The base of a floor-mounted robot arm carries everything that turns and takes 1,600 N·m of overturning moment and 1,225 N·m about the vertical axis, in a dry, dusty hall; 300 are needed a year. Measured from the floor and that axis, it stands on four M16 anchors on a 270 mm square and carries a reducer whose foot lies 197 mm up, with a 160 mm spigot and nine M10 threads at 62 mm radius, in threes 24° apart centred on 90°, 210° and 330° clockwise from straight ahead, seen from above. A 46 mm cable tube with a 76 mm flange comes up the middle from below, a connector plate 162 wide and 105 high closes the rear about 172 mm behind the axis with its lower edge 42 mm up, and a 22 mm stop pin, 146 mm ahead, can push sideways with 17 kN at 223 mm height. A floor plate 2 mm thick and 308 mm across closes the underside with eight M5 screws, clear of the floor. Old grease leaves the reducer round the cable tube and must drain at the side. The base also takes an M6 earth screw, two zero plates with two M3 screws each, two 10 mm dowels from the floor and four M10 eye bolts.

The piece is a stiff hollow stand with room for cables. I choose grey iron, sand-cast: it fills a box with cores in one pour, and 300 a year pays for the pattern but not for a metal die.

The arm swings round, so overturning pulls hardest over a corner, where one anchor takes up to 1,600 / (0.27 × √2) = 4.2 kN. That is little for an M16, so a foot 320 mm square is enough. Only four corner pads, 72 mm long at the outer edges, touch the floor, which leaves little to mill and no rocking on the middle.

The body is an octagon with walls of about 9 mm that tapers upward, so it draws from the sand; outside cores form the undersides of the front lug, the rear box and its hood. Its deck is 20 mm thick. The reducer sits 3 mm deep in it, and its screws come from below onto spot faces.

The stop pin gets a boss of 42 mm in a front lug, with 10 mm of iron round a socket 36 mm deep. At the rear, a box with a drip hood gives the connector plate a milled face.

The part in build123d (millimetres):

```python
"""Base."""

import math
from functools import cache
from typing import NamedTuple
from build123d import *

NEAR = Plane.XZ  # looks to -Y, the right side; a sketch on it is (x, z)
FAR = Plane((0, 0, 0), (1, 0, 0), (0, 1, 0))  # a sketch on it is (x, -z)
STOCK = 3  # machining allowance on castings
DRAFT = math.tan(math.radians(1.2))
LEAD_IN = 0.5  # chamfer at seats and shaft ends
EASE = 1  # bevel cast on the edges that a hand meets
PITCH = {3: 0.5, 4: 0.7, 5: 0.8, 6: 1, 8: 1.25, 10: 1.5, 12: 1.75}
CLEAR = {3: 3.4, 4: 4.5, 5: 5.5, 6: 6.6, 8: 9, 10: 11, 12: 13.5}  # ISO 273 medium
POINT = math.tan(math.radians(20))  # cone of a 140 degree drill


def polar(r, angle):
    return r * math.cos(math.radians(angle)), r * math.sin(math.radians(angle))


def ring(d, count, start=0, centre=(0, 0)):
    """Points evenly spaced on a bolt circle."""
    return [(centre[0] + x, centre[1] + y) for x, y in (polar(d / 2, start + 360 * k / count) for k in range(count))]


def grid(dx, dy, centre=(0, 0)):
    return [(centre[0] + i * dx / 2, centre[1] + j * dy / 2) for i, j in ((1, 1), (-1, 1), (-1, -1), (1, -1))]


def behind(plane):
    """The same plane, looking the other way."""
    return Plane(plane.origin, plane.x_dir, -plane.z_dir)


def rounded(corners):
    """The circles (x, y, r) that round an anticlockwise polygon's corners (x, y, r); r is negative in a hollow."""
    circles = []
    for before, (x, y, r), after in zip(corners[-1:] + corners, corners, corners[1:] + corners):
        a, b = (Vector(x, y) - Vector(before[:2])).normalized(), (Vector(after[:2]) - Vector(x, y)).normalized()
        r = math.copysign(r, a.cross(b).Z)
        centre = Vector(x, y) + Vector(-a.Y - b.Y, a.X + b.X) * (r / (1 + a.dot(b)))
        circles.append((centre.X, centre.Y, r))
    return circles


def oblong(x0, x1, y0, y1, r):
    return rounded([(x0, y0, r), (x1, y0, r), (x1, y1, r), (x0, y1, r)])


def octagon(flats, side, r):
    """A square of that half width with its corners cut, so that half a side remains."""
    return rounded([(*tuple(Vector(flats, s * side).rotate(Axis.Z, a))[:2], r) for a in range(0, 360, 90) for s in (-1, 1)])


def tangents(circles, inset=0):
    """For each circle of a wrapped outline: where the outline meets it, the middle of its arc, where it leaves, and its radius."""
    ways = [math.atan2(b[1] - a[1], b[0] - a[0]) - math.asin((b[2] - a[2]) / math.dist(a[:2], b[:2])) for a, b in zip(circles, circles[1:] + circles)]
    arcs = []
    for (x, y, r), arrive, leave in zip(circles, ways[-1:] + ways, ways):
        sweep = (leave - arrive) % math.tau - (r < 0) * math.tau
        arcs.append((*((x + (r - inset) * math.sin(t), y - (r - inset) * math.cos(t)) for t in (arrive, arrive + sweep / 2, leave)), r - inset))
    return arcs


def outline(circles, inset=0):
    """A face bounded by the lines and arcs that wrap the circles."""
    arcs = tangents(circles, inset)
    return Face(Wire([edge for a, b in zip(arcs, arcs[1:] + arcs) for edge in (Edge.make_three_point_arc(*a[:3]), Edge.make_line(a[2], b[0]))]))


def polygon(points):
    return Face(Wire.make_polygon(points))


def half_section(profile, plane):
    """A face through the plane's normal, from points (diameter, height)."""
    return polygon([plane.from_local_coords((d / 2, 0, z)) for d, z in profile])


def turn(profile, plane=Plane.XY, mode=Mode.ADD):
    revolve(half_section(profile, plane), Axis(plane.origin, plane.z_dir), mode=mode)


def solid(*profile):
    """A half section that is closed along its axis."""
    return [(0, profile[0][1]), *profile, (0, profile[-1][1])]


def slab(face, plane, z0, z1, mode=Mode.ADD):
    extrude(plane.offset(z0) * face, z1 - z0, dir=plane.z_dir, mode=mode)


def taper(circles, plane, levels, mode=Mode.ADD):
    """A drafted body through levels (height, inset)."""
    loft([plane.offset(z) * outline(circles, inset) for z, inset in levels], ruled=True, mode=mode)


def eased(z, inset=0, way=1):
    """The two levels of a bevel at a body's upper (way 1) or lower end (-1)."""
    return [(z - way * EASE, inset), (z, inset + EASE)][::way]


def faced(z, inset=0, way=1):
    """The same at a milled face, and on through its stock: the cut runs out on the bevel."""
    return sorted([*eased(z, inset, way), (z + way * STOCK, inset + EASE + STOCK * DRAFT)])


def round_levels(d, levels):
    """Levels as points of a half section."""
    return [(d - 2 * inset, z) for z, inset in levels]


class Holes(NamedTuple):
    """Holes from a face whose normal looks out of the metal; spot is a counterbore that rises by over from that face; sunk mouths are countersunk."""
    face: Plane
    at: list
    d: float
    depth: float
    tapped: bool = False
    through: bool = False
    spot: float = 0
    over: float = 0
    sunk: bool = False

    @property
    def mouth(self):
        return self.d + 2 * (EASE + self.over) * self.sunk

    @property
    def drill(self):
        return self.d - PITCH[self.d] if self.tapped else self.d

    @property
    def drilled(self):
        return self.depth + (3 * PITCH[self.d] if self.tapped and not self.through else 0)

    def places(self, lift=0):
        return [self.face.location * Pos(x, y, lift) for x, y in self.at]

    def threads(self):
        return [{"male": False, "d": self.d, "pitch": PITCH[self.d], "from": tuple(a.position), "to": tuple(b.position)} for a, b in zip(self.places(), self.places(-self.depth))]


def tapped(face, at, m, depth, **more):
    return Holes(face, at, m, depth, True, **more)


def clearance(face, at, m, depth, **more):
    return Holes(face, at, CLEAR[m], depth, through=True, **more)


def drill(*patterns):
    for h in patterns:
        mouth = [(0, h.over), (h.spot, h.over), (h.spot, 0), (h.d, 0)] if h.spot else [(0, h.over), (h.mouth, h.over)] + [(h.d, -EASE)] * h.sunk
        core = [(h.drill, -h.depth), (h.drill, -h.drilled)] if h.drilled > h.depth else []
        tip = -h.drilled - (0 if h.through else h.drill / 2 * POINT)
        tool = Solid.revolve(half_section([*mouth, (h.d, -h.depth), *core, (0, tip)], Plane.XY), 360, Axis.Z)
        with Locations(*h.places()):
            add(tool, mode=Mode.SUBTRACT)


class Seat(NamedTuple):
    """A round machined recess below a face, cleared to over above it."""
    face: Plane
    d: float
    depth: float
    lead: float = LEAD_IN
    over: float = 0


def bore(*seats):
    for s in seats:
        mouth = [(s.d + 2 * s.lead, 0), (s.d, -s.lead)] if s.lead else [(s.d, s.over)]
        turn(solid(*mouth, (s.d, -s.depth)), s.face, Mode.SUBTRACT)


def skim(*planes):
    """Takes off the stock above each plane."""
    for plane in planes:
        split(bisect_by=plane, keep=Keep.BOTTOM)


class Turned(NamedTuple):
    """A lathe piece along z from start: steps (diameter, end), outside and in the bore."""
    start: float
    outside: list
    inside: list = []
    edge: float = 0.4

    @property
    def end(self):
        return self.outside[-1][1]

    def contour(self, way):
        """Points (diameter, z) along the outside (way 1) or the bore (way -1), with each outer corner chamfered."""
        steps, points, z = self.outside if way > 0 else self.inside, [], self.start
        for k, (d, to) in enumerate(steps):
            for j, at, turn_in in ((k - 1, z, 1), (k + 1, to, -1)):
                open_end = not 0 <= j < len(steps) or (d - steps[j][0]) * way > 2 * self.edge
                corner = [(d - 2 * self.edge * way, at), (d, at + self.edge * turn_in)] if open_end else [(d, at)]
                points += corner[::turn_in]
            z = to
        return points

    def profile(self):
        return self.contour(1) + (self.contour(-1)[::-1] if self.inside else [(0, self.end), (0, self.start)])


def radial(r, z, angle=0):
    """A face on a round piece, looking outward."""
    return Plane((*polar(r, angle), z), (0, 0, 1), (*polar(1, angle), 0))


SLIP_PLAY = 0.08
O_GROOVE = (2.8, 1.5)
FOOT, FOOT_TOP, FOOT_CORNER = 320, 19, 16
PAD, PAD_HEIGHT = 72, 5
BASE_TOP, BASE_WALL, DECK = 200, 9, 180
BASE_FLATS, BASE_CUT = 146, 79  # the octagon at the foot plate: half width, half length of a side
BASE_TAPER = 18  # inset at the top
BASE_PLAN = octagon(BASE_FLATS, BASE_CUT, 36)
BOX_FACE, BOX_WIDTH, BOX_LOW, BOX_HIGH = -172, 166, 40, 166  # connector box
BOX_WINDOW = oblong(-68, 68, 54, 136, 10)
HOOD = oblong(-186, -150, -94, 94, 6)
HOOD_LOW, HOOD_HIGH = 149, 164
REAR_PAD, REAR_PAD_TOP = oblong(-156, -110, -68, 68, 6), 197
FRONT_LUG, LUG_LOW = oblong(100, 158, -62, 62, 8), 180
REAR = Plane((BOX_FACE, 0, 0), (0, -1, 0), (-1, 0, 0))
ANCHORS = Holes(Plane.XY.offset(FOOT_TOP - 2), grid(270, 270), 18, FOOT_TOP - 2, through=True, spot=34, over=3)  # for M16
FIXING_HOLES = tapped(Plane.XY.offset(BASE_TOP), ring(200, 4, 45), 10, BASE_TOP - DECK, through=True)  # hold the base on the mill, and are plugged
LIFTING_THREADS = tapped(Plane.XY.offset(FOOT_TOP), grid(220, 294), 10, FOOT_TOP, through=True, over=1, sunk=True)  # for four eye bolts DIN 580 M10
UNDER_DECK = behind(Plane.XY.offset(DECK + 2))
BOX_HOLLOW = rounded([(-159, 126, 3), (-100, 126, 3), (-100, 178, 3), (-146, 178, 6), (-159, 158, 6)])
BASE_DOWELS = Holes(behind(Plane.XY), [(148, 104), (-148, -104)], 10, 10)
EARTH_THREAD = tapped(UNDER_DECK, [(-94, -20)], 6, 10, spot=14, over=3)  # each earth point's spot face and thread are masked from paint
UNDER_FOOT = behind(Plane.XY.offset(PAD_HEIGHT))
FLOOR_SCREWS = tapped(UNDER_FOOT, [*grid(292, 110), *grid(110, 292)], 5, 8)
FLOOR_PLATE = octagon(154, 70, 10)
PANEL = oblong(-81, 81, 42, 147, 6)
PANEL_SCREWS = tapped(REAR, [*grid(150, 60, (0, 95)), (0, 47), (0, 142)], 4, 8)
STOP_AHEAD, STOP_BOSS = 146, 42
STOP_SOCKET = Seat(Plane((STOP_AHEAD, 0, BASE_TOP)), 22, 36)
STOP_PIN = Turned(BASE_TOP - STOP_SOCKET.depth, [(STOP_SOCKET.d - SLIP_PLAY, 230)], edge=1)  # soft steel: it bends to take a runaway of J1, the vertical axis, and is then renewed
STOP_PIN_THREAD = tapped(radial(STOP_AHEAD + STOP_BOSS / 2, 188), [(0, 0)], 8, 11, through=True, over=1)
MARK_HOLES = [(-7, 0), (7, 0)]
BASE_MARKS = [Plane((139, -24, BASE_TOP), (0, 1, 0), (0, 0, 1)), Plane((-144, -34, REAR_PAD_TOP), (0, 1, 0), (0, 0, 1))]
CARRIER_SEAT = Seat(Plane.XY.offset(BASE_TOP), 160, 3)
CARRIER_FOOT = BASE_TOP - CARRIER_SEAT.depth
CARRIER_BOLTS = [polar(62, a + b) for a in (90, 210, 330) for b in (-24, 0, 24)]
DECK_HOLES = clearance(UNDER_DECK, CARRIER_BOLTS, 10, 15, spot=20, over=3)
TUBE_SEAT = Seat(UNDER_DECK.offset(2), 78, 2, 0, 1)
TUBE_BORE = Seat(Plane.XY.offset(CARRIER_FOOT), 46, CARRIER_FOOT - DECK)
TUBE_GLAND = Seat(UNDER_DECK, TUBE_BORE.d + 2 * O_GROOVE[1], O_GROOVE[0], 0)
J1_SUMP = Seat(Plane.XY.offset(CARRIER_FOOT), 67, 1.5, 0)  # old grease leaves round the cable tube, inside the carrier's O-ring
J1_SUMP_WAY = Holes(J1_SUMP.face.offset(-J1_SUMP.depth), [(0, 30)], 6, 7)
J1_DRAIN = tapped(FAR.offset(130).shift_origin((0, 130, 189)), [(0, 0)], 10, 14, over=1)
J1_DRAIN_WAY = Holes(J1_DRAIN.face, J1_DRAIN.at, J1_DRAIN.drill, 98, over=1)
TUBE_SCREWS = tapped(UNDER_DECK, ring(62, 4, 45), 5, 9.5)


@cache
def base_skin():
    with BuildPart() as base:
        taper(oblong(-FOOT / 2, FOOT / 2, -FOOT / 2, FOOT / 2, FOOT_CORNER), Plane.XY, [(PAD_HEIGHT - 2, 0), (FOOT_TOP - 3, 0.4), (FOOT_TOP - 1, 1.3), (FOOT_TOP, 3.5)])
        for x, y in grid(FOOT - PAD, FOOT - PAD):
            taper(oblong(x - PAD / 2, x + PAD / 2, y - PAD / 2, y + PAD / 2, FOOT_CORNER), Plane.XY, [*faced(0, 0.3, -1), (PAD_HEIGHT - 2, 0)])
        taper(BASE_PLAN, Plane.XY, [(FOOT_TOP, -7), (FOOT_TOP + 2, -2.5), (FOOT_TOP + 8, 0.6), (BASE_TOP - 4, BASE_TAPER), *faced(BASE_TOP, BASE_TAPER + 0.8)])
        # connector box, with its drip hood and the pad of the rear zero plate
        side = rounded([(BOX_FACE, BOX_LOW, 3), (-120, BOX_LOW - 8, 3), (-110, BOX_HIGH + 18, 3), (BOX_FACE, BOX_HIGH, 3)])
        taper(side, NEAR, [(-BOX_WIDTH / 2, 1.5), (1.5 - BOX_WIDTH / 2, 0), (BOX_WIDTH / 2 - 1.5, 0), (BOX_WIDTH / 2, 1.5)])
        taper(PANEL, REAR, [(0, EASE), (STOCK, 2 * EASE)])  # stock on the gasket's face
        taper(HOOD, Plane.XY, [*eased(HOOD_LOW, way=-1), *eased(HOOD_HIGH)])
        taper(REAR_PAD, Plane.XY, [(BOX_HIGH, 0), *eased(REAR_PAD_TOP)])
        # front lug for the J1 stop
        taper(FRONT_LUG, Plane.XY, [*eased(LUG_LOW, way=-1), *faced(BASE_TOP, 0.5)])
        slab(polygon([(120, LUG_LOW - 30), (150, LUG_LOW), (120, LUG_LOW)]), NEAR, -50, 50)
        turn(solid((STOP_BOSS - 5, STOP_PIN.start - 8), (STOP_BOSS, STOP_PIN.start - 5), (STOP_BOSS, LUG_LOW), *round_levels(STOP_BOSS, faced(BASE_TOP, 0.5))), Plane((STOP_AHEAD, 0, 0)))
    return base.part


@cache
def base_room():
    with BuildPart() as room:
        taper(BASE_PLAN, Plane.XY, [(-30, BASE_WALL + 3), (PAD_HEIGHT - 2, BASE_WALL), (FOOT_TOP + 8, BASE_WALL + 0.6), (DECK - 8, BASE_WALL + BASE_TAPER - 2), (DECK - 2, BASE_WALL + BASE_TAPER + 1), (DECK, BASE_WALL + BASE_TAPER + 7)])
        slab(outline(BOX_WINDOW), REAR, -70, 10)
        slab(outline(BOX_HOLLOW), NEAR, -58, 58)
        turn(solid((TUBE_BORE.d - 2 * STOCK, DECK - 5), (TUBE_BORE.d - 2 * STOCK, BASE_TOP + 5), (TUBE_BORE.d - 2 * STOCK - 2, BASE_TOP + 25)))
    return room.part


def mark_threads(face):
    return tapped(face, MARK_HOLES, 3, 6)


@cache
def make_base():
    with BuildPart() as base:
        add(base_skin())
        add(base_room(), mode=Mode.SUBTRACT)
        skim(Plane.XY.offset(BASE_TOP), behind(Plane.XY))
        slab(outline(PANEL), REAR, 0, STOCK, Mode.SUBTRACT)
        # the underside is relieved between the four pads
        slab(outline(oblong(-FOOT, FOOT, PAD - FOOT / 2, FOOT / 2 - PAD, 1)), Plane.XY, 0, PAD_HEIGHT, Mode.SUBTRACT)
        slab(outline(oblong(PAD - FOOT / 2, FOOT / 2 - PAD, -FOOT, FOOT, 1)), Plane.XY, 0, PAD_HEIGHT, Mode.SUBTRACT)
        slab(outline(FLOOR_PLATE, -2), Plane.XY, 0, PAD_HEIGHT, Mode.SUBTRACT)
        bore(CARRIER_SEAT, J1_SUMP, TUBE_BORE, TUBE_SEAT, TUBE_GLAND, STOP_SOCKET)
        drill(ANCHORS, BASE_DOWELS, FIXING_HOLES, LIFTING_THREADS, EARTH_THREAD, DECK_HOLES, TUBE_SCREWS, FLOOR_SCREWS, PANEL_SCREWS, STOP_PIN_THREAD, J1_SUMP_WAY, J1_DRAIN_WAY, J1_DRAIN,
              *map(mark_threads, BASE_MARKS))
    return base.part


def at(*frames):
    place = Location()
    for frame in frames:
        place = place * (frame.location if isinstance(frame, Plane) else frame)
    return place


result = make_base()
```
